A stylus arm in a roughness probe needs a pivot without play or friction. This flat spring is that pivot. Datum: the pivot line, midway between two seats.

- The moving seat ends at x = -0.9 mm and the fixed seat begins at x = +0.9 mm. A plate 3.2 mm long clamps the spring on each.
- Clamp screws: M1.6 at x = ±2.5, y = ±2.
- Locating pegs: 1.2 mm across at x = ±5.3, y = ±2.3. They set the arm's direction.
- A coil spring 1.3 mm across passes through at x = -5.3, y = 0.
- Swing: 0.74 degrees one way from flat, many thousand times.
- The stylus is 33.8 mm from the pivot. Over its 0.44 mm of travel the spring may add at most 1.6 mN there.
- The arm must not twist or yaw.
- 1,000 a year, all alike in stiffness.

Stiffness rises with the cube of thickness, so I start from thin strip: 0.05 mm spring steel. A window in the middle leaves two necks, each 1.6 mm wide and 1.8 mm long. Together they give 193,000 × 2 × 1.6 × 0.05³ / 12 / 1.8 = 3.6 N·mm per radian, or 3.1 mN per mm at the stylus. Over 0.44 mm that is 1.4 mN.

Setting the necks at the outer edges, 3.4 mm apart, resists twist and yaw far better than one central strip. Bending stress at full swing is only about 35 MPa.

The leaf is 13 by 6.6 mm. Its peg holes are 1.21 mm, a close fit that sets direction; the screw holes are 1.8 mm, and so is the hole for the coil spring, which must not rub. Window corners are rounded 0.4 mm. A small blanking die makes every neck the same in outline, but thickness comes with the strip: 5% over, at 0.0525 mm, makes the necks 16% stiffer and uses up the whole 1.6 mN. So the strip must measure 0.049 to 0.051 mm, which holds stiffness within about 6% and the added force below 1.5 mN. A year's leaves take only some 15 m, so they can all come from one coil.

CAD program (CadQuery, mm):

```python
"""Pivot leaf. The two necks beside the window are the pivot; the force spring passes between the pegs' holes."""

import cadquery as cq

LEAF_T = 0.05
LEAF_W = 6.6
LEAF_L = 13
LEAF_R = 0.4
NECK_L, NECK_W = 1.8, 1.6
CLAMP_L = 3.2
CLAMP_HOLE = 1.8
CLAMP_PITCH = 4
PEG_D = 1.2
PEG_PLAY = 0.01
PEG_OFF = 5.3
PEG_PITCH = 4.6
CLAMP_OFF = (NECK_L + CLAMP_L) / 2

window = (
    cq.Workplane("XY")
    .box(NECK_L, LEAF_W - 2 * NECK_W, LEAF_T, centered=(True, True, False))
    .edges("|Z")
    .fillet(LEAF_R)
)

leaf = (
    cq.Workplane("XY")
    .box(LEAF_L, LEAF_W, LEAF_T, centered=(True, True, False))
    .edges("|Z")
    .fillet(LEAF_R)
    .cut(window)
    .faces(">Z")
    .workplane(origin=(0, 0, 0))
    .rarray(2 * CLAMP_OFF, CLAMP_PITCH, 2, 2)
    .hole(CLAMP_HOLE)
    .rarray(2 * PEG_OFF, PEG_PITCH, 2, 2)
    .hole(PEG_D + PEG_PLAY)
    .pushPoints([(-PEG_OFF, 0)])
    .hole(CLAMP_HOLE)
)

result = leaf
```
